- The small half of a compound gear in a servo: it turns with an aluminium wheel, 1.0 mm thick, and drives a bronze one.
- Datum: the gear deck's top face, z up.
- Runs greased on a fixed, hardened pin of 1.99 mm, at up to 4,600 rpm.
- Driven wheel: 49 teeth, module 0.3, 20°, shift −0.45; 9.0 mm away, z 1.65 to 3.35. The ratio is 49 to 11.
- The aluminium wheel must lie between z 0.3 and 1.3, be fixed to this piece and pass it 0.09 N m at stall. Its hole can still be shaped to suit.
- End room on the pin: from a bush at z 0.2 to another gear at z 3.7.
- Tooth force at stall: 55 N.
- −10 to 60 °C; 50,000 a year.

Eleven teeth at module 0.3 leave little metal round a 2 mm pin. A profile shift of +0.45, which the driven wheel's −0.45 allows, lifts the root circle to 2.82 mm. The wall over the 2.03 mm bore is then 0.4 mm, about 0.6 of a tooth height. So thin a rim raises the root stress, to an estimated 675 MPa at stall. That calls for hardened 420 stainless.

There is no room for a key or a flange. Instead the teeth run on below the working face, turned down to 3.6 mm over 1.05 mm, and press into a hole of the same form in the aluminium wheel. The shoulder above this stub stops the wheel.

The working face is 2.35 mm long and overlaps the driven wheel at both sides. The whole piece is 3.4 mm long, which leaves 0.1 mm of end play. Tooth tips are chamfered at the free end, where they slide into mesh.

It is turned, reamed and hobbed from bar, then hardened.

The part in CadQuery (millimetres):

```python
"""First pinion. Origin: the middle of its lower face, 0.25 above the gear deck's top face. The z of pin and pinion count from the servo's underside."""

import math
import cadquery as cq


class Gear:
    def __init__(self, module, teeth, shift, backlash=0.01, topped=0, angle=20):  # backlash: off each tooth; topped: off the outside diameter
        self.module, self.teeth, self.shift = module, teeth, shift
        self.backlash, self.topped, self.angle = backlash, topped, angle


class Pin:
    def __init__(self, d, length, z):
        self.d, self.length, self.z = d, length, z


class Pinion:
    def __init__(self, gear, pin, z, face, stub_d, stub_l, stub_below, grip, play):  # play: of the greased bore on its pin, before hardening and a pressed wheel close it
        self.gear, self.pin, self.z, self.face = gear, pin, z, face
        self.stub_d, self.stub_l, self.stub_below = stub_d, stub_l, stub_below
        self.grip, self.play = grip, play


ROOT_FILLET = 0.25
FIRST_PINION = Gear(0.3, 11, 0.45, topped=0.02)
MIDDLE_PIN = Pin(2, 15.8, 23.5)
PIN_UNDER = 0.01
EDGE, LEAD_IN = 0.15, 0.3  # broken edges and lead-ins of small turned pieces
PINION_1 = Pinion(FIRST_PINION, MIDDLE_PIN, 25.45, 2.35, 3.6, 1.05, True, 0.03, 0.04)


def tip_d(gear):
    return gear.module * (gear.teeth + 2 + 2 * gear.shift) - gear.topped


def root_d(gear):
    return gear.module * (gear.teeth - 2.5 + 2 * gear.shift)


def half_tooth(gear, r, thinner):
    """Half the angle that an involute tooth spans at radius r, in degrees."""
    alpha, pitch_r = math.radians(gear.angle), gear.module * gear.teeth / 2
    beta = math.acos(min(1, pitch_r * math.cos(alpha) / r))
    thickness = gear.module * (math.pi / 2 + 2 * gear.shift * math.tan(alpha)) - gear.backlash - thinner
    return math.degrees(thickness / (2 * pitch_r) + math.tan(alpha) - alpha - math.tan(beta) + beta)


def polar(r, angle):
    return r * math.cos(math.radians(angle)), r * math.sin(math.radians(angle))


def teeth(gear, outside=None, thinner=0):
    """Outline of an involute gear with rounded roots, and a tooth on +x."""
    root, high, pitch = (root_d(gear) - min(thinner, 0)) / 2, (outside or tip_d(gear)) / 2, 360 / gear.teeth
    low = root + ROOT_FILLET * gear.module
    flank = [(r, half_tooth(gear, r, thinner)) for r in (low + (high - low) * k / 4 for k in range(5))]
    foot, top = flank[0][1], flank[-1][1]
    outline = cq.Workplane("XY")
    for middle in (k * pitch for k in range(gear.teeth)):
        outline = (
            outline.spline([polar(r, middle - half) for r, half in flank])
            .threePointArc(polar(high, middle), polar(high, middle + top))
            .spline([polar(r, middle + half) for r, half in flank[::-1]])
            .threePointArc(polar(root, middle + pitch / 2), polar(low, middle + pitch - foot))
        )
    return outline.close()


def running_bore(pinion):
    return round(pinion.pin.d - PIN_UNDER + pinion.play, 3)


def pinion_section(pinion):
    """Half section of a pinion's blank, from its lower face; the teeth are chamfered where they slide into mesh."""
    bore, tip, stub = running_bore(pinion) / 2, tip_d(pinion.gear) / 2, pinion.stub_d / 2
    length = pinion.face + pinion.stub_l
    points = [(bore, EDGE), (bore + EDGE, 0), (tip - LEAD_IN, 0), (tip, LEAD_IN), (tip, pinion.face), (stub, pinion.face),
              (stub, length - EDGE), (stub - EDGE, length), (bore + EDGE, length), (bore, length - EDGE)]
    return [(r, length - z) for r, z in points[::-1]] if pinion.stub_below else points


pinion = PINION_1

blank = cq.Workplane("XZ").polyline(pinion_section(pinion)).close().revolve(360, (0, 0, 0), (0, 1, 0))
toothed = teeth(pinion.gear, tip_d(pinion.gear) + 0.02).extrude(pinion.face + pinion.stub_l)

result = blank.intersect(toothed)
```
